Seal between an aluminium housing and its screwed side cover, on robot equipment splashed with coolant. Datum: centre of the cover.

- Cover bed: 157 × 53 mm, corners R17, 1 mm deep. Cover and housing meet metal to metal outside it, so the gap is always 1 mm.
- Two wiring hollows open in the bed: 72 × 44 mm, corners R12.5, centred at x = ±38. They must stay open.
- The opposing housing face is flat outside those hollows.
- Only four M4 screws, at the cover's corners (±76, ±24), close the joint, so the sealing push must stay low along a 160 mm length.
- Temperature -25 to 60 °C; oil and coolant.
- The cover comes off for wiring repairs.
- 200 a year.

With screws only at the corners, solid rubber squeezed along 160 mm could hold the cover off its seat. Closed-cell NBR sponge seals with little push and stands oil.

The gap is fixed at 1 mm, so 1.5 mm sheet is pressed by a third, enough to close over small marks.

The outline is 156.8 × 52.8 mm with R16.9 corners, 0.1 mm inside the bed all round so it drops in without buckling. Two openings match the 72 × 44 hollows. That leaves a band 4.4 mm wide round the edge and a 4 mm web between the hollows, wide enough to handle without tearing. No screw passes through it.

The shape is flat and of one thickness, so it is simply cut from sheet.

The part in FreeCAD (millimetres):

```python
"""Master cover gasket."""

import FreeCAD as App
import Part
from FreeCAD import Vector

THICK = 56
LENGTH = 160
DIVIDER = 4
SPONGE = 1.5
SPONGE_PLAY = 0.1
COVER_WALL = 6
HOLLOW_CORNER = 12.5
COVER_LAND = 1.5


def rounded_block(x, y, length, width, corner):
    block = Part.makeBox(length, width, SPONGE, Vector(x - length / 2, y - width / 2, 0))
    uprights = [e for e in block.Edges if e.BoundBox.ZLength > SPONGE / 2]
    return block.makeFillet(corner, uprights)


def hollows():
    length = (LENGTH - DIVIDER) / 2 - COVER_WALL
    return [(end * (DIVIDER + length) / 2, 0, length, THICK - 2 * COVER_WALL, HOLLOW_CORNER) for end in (-1, 1)]


def gasket_bed(play=0):
    land = COVER_LAND + play
    return 0, 0, LENGTH - 2 * land, THICK - 2 * land, HOLLOW_CORNER + COVER_WALL - land


gasket = rounded_block(*gasket_bed(SPONGE_PLAY))
for hollow in hollows():
    gasket = gasket.cut(rounded_block(*hollow))

result = gasket
Part.show(result)
```
